- Helps the coolant in a brazed intercooler to take heat from the sheets that part it from hot compressed air.
- Place: a flat water passage between two sheets, 3 mm apart. A rib divides it into two channels, each 47 mm wide. Coolant rises in one and falls in the other.
- Datum: lower end of a channel, which is 94 mm long. The 12 mm port lies in its first 22 mm, and the rib ends at 72 mm, where the water turns. Both ends must stay open for the flow to spread.
- Heat: the air gives up 0.160 × 1,005 × 64 = 10.3 kW (estimate) to six passages. An inner one takes a fifth, so one channel takes about 1 kW.
- Coolant: from the vehicle, at up to 65 °C.
- The core is brazed as one piece, at about 600 °C.
- Twelve channels an engine make 3,600 a year.

Bare sheets would offer the water only 2 × 46 × 50 = 4,600 mm² in each channel. A folded fin raises that to about 20,400 mm².

- **Material and process:** 3003 strip, 0.2 mm thick, folded to a square wave. It conducts well and does not melt at brazing heat.
- **Height:** 3 mm, the full depth of the passage, so the crests touch both sheets and can be brazed to them. They then carry heat and tie the sheets together.
- **Pitch:** 0.75 mm, with 62 webs. This leaves gaps of 0.55 mm between them.
- **Width:** 46 mm in a channel of 47 mm, so it drops in without force and little water runs past its sides.
- **Length:** 50 mm along the flow. It begins beyond the port's 22 mm and ends level with the rib, which leaves 22 mm free at either end for the water to spread and turn.

The part in CadQuery (millimetres):

```python
"""Water fins, drawn lying flat: Y runs up the channel from the fin's lower end, 22 mm above the channel's, and Z from sheet to sheet."""

import cadquery as cq

# thickness, pitch, height, count, length
WATER_FINS = (0.2, 0.75, 3, 62, 50)


def make_fins(t, pitch, height, count, length):
    span = (count - 1) * pitch
    # Gaps between the fins open alternately at the bottom and the top
    gaps = (
        cq.Workplane("XZ")
        .pushPoints([((i + 0.5) * pitch, (height + (t if i % 2 else -t)) / 2) for i in range(count - 1)])
        .rect(pitch - t, height - t)
        .extrude(-length)
    )
    return (
        cq.Workplane("XZ")
        .center(span / 2, height / 2)
        .rect(span + t, height)
        .extrude(-length)
        .cut(gaps)
    )


result = make_fins(*WATER_FINS)
```
